A sewer robot's tool head turns 250° each way, and its six 4 mm lines enter this shaft at the front on a 9 mm radius and lie up to 12.2 mm off its axis towards the tail. Measured forward from the rear face of the head's gear, the gear (bore 40) fills 0 to 18 and a sleeve (bore 40), bolted to gear and head so that it carries the torque, 18 to 65.3; the head's plate locates on 40 mm from 75.3, and a sealed line plug of 33 mm, 13 mm long, enters the front end at 80.8. At the back are a bush (bore 40) from -339.7 to -366.7, two M39 × 1.5 nuts of 7 mm behind it, a ring magnet (bore 36) from -381.7 to -389.7, and a drip tray that must catch leaks between -393 and -411. A snagged tool bends the shaft with 149 N m at the sleeve and pulls it with 444 N.

Torque passes outside this shaft, through gear, sleeve and head, so it only has to hold the head straight, take the pull and leave room for the lines. Drawn 304 tube of 41.3 mm with a 32 mm bore does that, and only its ends need turning. The snag bends it with 149,000 / 3,680 = 40 MPa at the gear's seat.

The tube's own outside makes the shoulder for the gear. In front of it the shaft is 39.94 mm, then 40.05 mm for 44 mm, where the sleeve is pressed on, and free again at the front. The gear goes on first and has to be pressed or warmed over the tight seat, but then sits free; the sleeve's first 16 mm slide on easily.

The tail steps down in the order of assembly: a 39.87 mm journal for the bush, the M39 thread with a relief in front of it, and 35.94 mm for the magnet. Each part passes over the smaller seats.

The front is bored to 33 mm for the plug's O-ring. The shaft ends at -395.7, inside the tray, and both mouths are chamfered to spare the lines and the O-ring.

CAD program (CadQuery, mm):

```python
"""Hollow shaft. z points forward, and the rear face of the head's gear is at z = 69.7."""

import cadquery as cq

LEAD = 0.4  # lead-in of seats and spigots
BULKHEAD = (270, 294)
HEAD_GEAR_WIDTH = 18
HEAD_GEAR_AT = 69.7
BUSH_PLAY = 0.13
SLEEVE_AT, SLEEVE_END = HEAD_GEAR_AT + HEAD_GEAR_WIDTH, 135
SHAFT_D, SHAFT_BORE, SHAFT_TUBE, SHAFT_THREAD, SHAFT_FRONT, SHAFT_TAIL = 40, 32, 1.625 * 25.4, 39, 150.5, 326
MAGNET_Y = 316
LINE_SEAL = (33, 13)


def turned(*points):
    return cq.Workplane("XZ").polyline(points).close().revolve(360, (0, 0), (0, 1))


free, tight, stock, thread = SHAFT_D / 2 - 0.03, SHAFT_D / 2 + 0.025, SHAFT_TUBE / 2, SHAFT_THREAD / 2
journal, relief, tail = (SHAFT_D - BUSH_PLAY) / 2, -BULKHEAD[1], -MAGNET_Y + 4
seat, seat_end = LINE_SEAL[0] / 2, SHAFT_FRONT - LINE_SEAL[1] - 0.5
shaft = turned(
    (SHAFT_BORE / 2 + 1, -SHAFT_TAIL), (17.5, -SHAFT_TAIL), (17.97, 0.5 - SHAFT_TAIL), (17.97, tail),
    (thread, tail + 1.5), (thread, relief - 3), (thread - 1.2, relief - 3), (thread - 1.2, relief),
    (journal - LEAD, relief), (journal, relief + LEAD), (journal, 3 - BULKHEAD[0]), (stock, 3 - BULKHEAD[0]),
    (stock, HEAD_GEAR_AT), (free, HEAD_GEAR_AT), (free, SLEEVE_AT), (tight, SLEEVE_AT + 1), (tight, SLEEVE_END - 2),
    (free, SLEEVE_END - 1), (free, SHAFT_FRONT - 0.5), (free - 0.5, SHAFT_FRONT), (seat + 0.6, SHAFT_FRONT),
    (seat, SHAFT_FRONT - 1.6), (seat, seat_end), (SHAFT_BORE / 2, seat_end - 1), (SHAFT_BORE / 2, 1 - SHAFT_TAIL),
)

result = shaft
```
